As one battery module is lowered blind onto another, a collar on the lower lid must centre the upper one's floating plug to within 2.1 mm before its shrouds meet the contact sleeves, with 14.5 mm still to go; a careless landing can put the module's 475 N on it. With the module down, and heights from the lid, the plug's well starts at 3 mm with a 3.5 mm funnel to 46.5 x 100.5 mm, narrows by 2.5° a side and carries a 5 mm foam seal under its roof at 24.5 mm, while the sleeves reach 20 mm and the shrouds fill 34 x 68 mm. The collar also holds down a contact housing of 40.8 x 94.8 mm, 4.5 mm high, and a 46.6 x 100.6 mm gasket squeezed from 3 to 2 mm, by 2.9 mm screws that come up to 11.5 mm at (±16, ±43) mm from its centre; 100,000 a year, IP55 when stacked.

The collar has to arrive before anything it protects, so it stands 21 mm high, 1 mm above the sleeves. When the shrouds reach them, the collar's top has just passed the plug's funnel, with 1.2 mm of play a side, inside the 2.1 mm allowed.

It is moulded in glass-filled V0 nylon. The outside is 45 x 99 mm above the foot and leans in by 1.5°, which eases entry and frees it from the mould. The top edge is 2.4 mm wide and presses the plug's seal from 5 to 3.5 mm, by 30%. If the module lands on one short side, 475 N on 29 x 2.4 mm is 7 MPa.

A foot of 50 x 104 mm stands on the lid. Inside it, a step 2 mm high stops the gasket's squeeze, and a second at 4.5 mm holds the housing down.

Bosses in the four corners have blind 2.5 mm holes. The screws cut 7 mm into them from below, so nothing shows or leaks on top.

CAD program (build123d, mm):

```python
"""Collar."""

from build123d import *

squeezed = 2
collar, collar_r, collar_h = (45, 99), 8, 21
collar_foot, foot_h, collar_taper = 2.5, 3.5, 1.5
wall = 2.5  # of the mouldings
deck = squeezed + wall
collar_screws = [(x, y) for x in (-16, 16) for y in (-43, 43)]


def grown(size, radius, by, **options):
    return RectangleRounded(size[0] + 2 * by, size[1] + 2 * by, radius + by, **options)


def level(z):
    return Plane.XY.offset(z)


def drill(places, d, z0, z1, taper=0):
    with BuildSketch(level(z0)) as holes:
        with Locations(*places):
            Circle(d / 2)
    extrude(holes.sketch, z1 - z0, taper=taper, mode=Mode.SUBTRACT)


with BuildPart() as p:
    with BuildSketch():
        grown(collar, collar_r, collar_foot)
    extrude(amount=foot_h, taper=1)
    with BuildSketch(level(foot_h)):
        RectangleRounded(*collar, collar_r)
    extrude(amount=collar_h - foot_h, taper=collar_taper)
    with BuildSketch(level(collar_h)):
        grown(collar, collar_r, -2.9)
    extrude(amount=-collar_h, taper=1, mode=Mode.SUBTRACT)
    with BuildSketch(level(deck)), Locations(*collar_screws):  # screw bosses in the corners
        Circle(4.2)
    extrude(amount=collar_h - deck - 1, taper=1)
    for by, top in ((1, squeezed), (-1.8, deck)):  # rooms for the gasket and the housing
        with BuildSketch():
            grown(collar, collar_r, by)
        extrude(amount=top, taper=1, mode=Mode.SUBTRACT)
    drill(collar_screws, 2.5, deck, collar_h - 3.5, taper=0.6)

result = p.part
```
